This leg carries a quarter of a drone that weighs 101 N loaded. On a bad landing two legs take three times that, 151 N each, and a foot may drag sideways to the leg's plane with 38 N.

Measure x outward from the craft's middle and heights from the floor. The body plate's underside is at 124.5. A flat bracket behind the leg takes M3 screws at x = 11 and 36, height 100.5. A nut 6.3 mm across, with a screw end 4 mm long, hangs from the plate at x = 39.0, in the leg's way. A mirrored leg begins at x = 0.

A propeller of 127 mm radius turns above the foot, on an axis at x = 180 and 52 mm in front of the leg's outer face. Its blades come down to 85. The foot should stand at least 110 out. Crews change legs in the field. 2,400 a year.

A flat plate, routed from 3 mm 7075-T6 (a laser would leave fine cracks in its edges) and anodised, comes off with two screws and is cheap to carry as a spare.

The propeller shapes it. At blade height the leg must stay close to the body, so it drops straight to 79 mm, with its outer edge at x = 47 and about 16 mm from the blade tips. From there it splays at 45° under the disc to x = 126.

The straight part is 20.5 mm wide. With 151 N at the toe, bending gives 151 × 89 / 210 = 64 MPa. The outer knee has a 10 mm radius. Across its thickness the leg is weaker: 38 N × 90 mm / 30.8 mm³ = 111 MPa. The same drag, 89 mm out, also twists the straight part: 38 × 89 / (0.30 × 20.5 × 3²) = 61 MPa of shear. All of it at once comes to at most √((64 + 111)² + 3 × 61²) = 204 MPa, still well inside what 7075-T6 bears.

The top edge stands against the body plate, which takes the upward push directly. A notch from x = 33.5 to 44 clears the nut. The inner edge keeps 0.2 mm from the middle, so two legs never jam.

CAD program (build123d, mm):

```python
"""Leg, drawn flat: x runs outward from the craft's middle, y is the height from the arms' middle plane, 140 above the floor."""

from build123d import *

MID = 140  # the arms' middle plane above the floor
PLATE = 3
TUBE = 25
INNER = TUBE / 2  # from the arms' middle plane down to the body plate's upper face; OUTER is its underside
OUTER = INNER + PLATE
RELIEF = 2.2  # diameter of the router's relief in each corner of the notch
LEG_T = 3
LEG_HIP, LEG_CROTCH, LEG_BAR_Z = 47, 26.5, -50
LEG_KNEE_OUT, LEG_KNEE_IN = -61, -70  # from here both edges fall at 45 degrees
LEG_SEAM, LEG_KNEE_R = 0.4, 10
FOOT_X, FOOT_H, FOOT_HOLE_X = 126, 10, 121
LEG_NOTCH, LEG_NOTCH_Z = (33.5, 44), -30  # clears the nut and screw end under the body plate
LEG_SCREW_XS, LEG_SCREW_Z, LEG_HOLE = (11, 36), -39.5, 3.4

foot = -MID + FOOT_H
with BuildPart() as leg:
    with BuildSketch() as side:
        Polygon((LEG_SEAM / 2, -OUTER), (LEG_SEAM / 2, LEG_BAR_Z), (LEG_CROTCH, LEG_BAR_Z), (LEG_CROTCH, LEG_KNEE_IN), (LEG_CROTCH + LEG_KNEE_IN + MID, -MID),
                (FOOT_X, -MID), (FOOT_X, foot), (LEG_HIP + LEG_KNEE_OUT - foot, foot), (LEG_HIP, LEG_KNEE_OUT), (LEG_HIP, -OUTER), (LEG_NOTCH[1], -OUTER),
                (LEG_NOTCH[1], LEG_NOTCH_Z), (LEG_NOTCH[0], LEG_NOTCH_Z), (LEG_NOTCH[0], -OUTER), align=None)
        fillet([v for v in side.vertices() if v.Y < LEG_NOTCH_Z - 1 and v.Y != LEG_KNEE_OUT], 1.5)
        fillet([v for v in side.vertices() if v.Y == LEG_KNEE_OUT], LEG_KNEE_R)  # a landing bends the leg most here
        fillet([v for v in side.vertices() if v.Y > LEG_NOTCH_Z + 1], 0.8)
        with Locations((LEG_NOTCH[0] + 0.7, LEG_NOTCH_Z + 0.7), (LEG_NOTCH[1] - 0.7, LEG_NOTCH_Z + 0.7)):
            Circle(RELIEF / 2, mode=Mode.SUBTRACT)
        with Locations(*[(x, LEG_SCREW_Z) for x in LEG_SCREW_XS], (FOOT_HOLE_X, foot - FOOT_H / 2)):
            Circle(LEG_HOLE / 2, mode=Mode.SUBTRACT)
    extrude(amount=LEG_T)

result = leg.part
```
